Sixty times a year, a site machine's tail needs a lower member that holds the foot of the steering tube and ties the tail together. Take the tube's axis as datum. The tube is 110 mm across and upright. Two 10 mm frame plates stand on top of this part, 144 mm over their outsides, and end 130 mm behind the axis. Two counterweight carriers flank it with their inner faces 320 mm apart, and each hangs about 2 kN on the tail. The tube is also held by a deck 214 mm higher. The wheels push up with 10 kN, and in a hard turn sideways with 5 kN at the floor, 417 mm below this part's mid-thickness.

The side push levers the tube against its two holders. About the deck, this plate takes 5 × 631 / 214 = 15 kN in its own plane. Across that push, the plate's length less the tube is left, 275 − 110 = 165 mm, and at 10 mm thick that is only 9 MPa. Strength doesn't set the thickness; 10 mm matches the frame plates above, so it can be cut from the same S355 sheet.

The plate is a plain laser-cut rectangle, 320 mm wide to fill the gap between the carriers and be welded to both. It runs from 140 mm behind the axis to 135 mm ahead of it, so it shows a 10 mm ledge behind the frame plates for their end welds. The tube's hole is 110.4 mm: the tube drops in until it is flush with the underside, and is welded all round. That weld has to be laid from below, as the frame plates leave only 7 mm on each side of the tube. A square edge round the flush tube would leave no room for it, so the hole's lower edge has a bevel of 5 mm at 45°, ground or milled after the laser cut. There are no folds or threads.

CAD program (CadQuery, mm):

```python
"""Tail floor. The steering tube's axis stands at x = -1670, y = 0; x runs forward, and z = 0 is the underside."""

import cadquery as cq

WELD_PLAY = 0.4
KEEL_T = 10
TAIL_X = (-1810, -1535)
TAIL_HALF = 180
WEIGHT_T = 20
KINGPIN_X = -1670
HEAD_TUBE_D = 110
TUBE_BEVEL = 5  # room for the tube's weld, which is laid from below

plate = (
    cq.Workplane("XY", origin=(TAIL_X[0], 0, 0))
    .box(TAIL_X[1] - TAIL_X[0], 2 * (TAIL_HALF - WEIGHT_T), KEEL_T, centered=(False, True, False))
    .faces(">Z")
    .workplane(origin=(KINGPIN_X, 0, 0))
    .hole(HEAD_TUBE_D + WELD_PLAY)
    .faces("<Z")
    .edges("%CIRCLE")
    .chamfer(TUBE_BEVEL)
)

result = plate
```
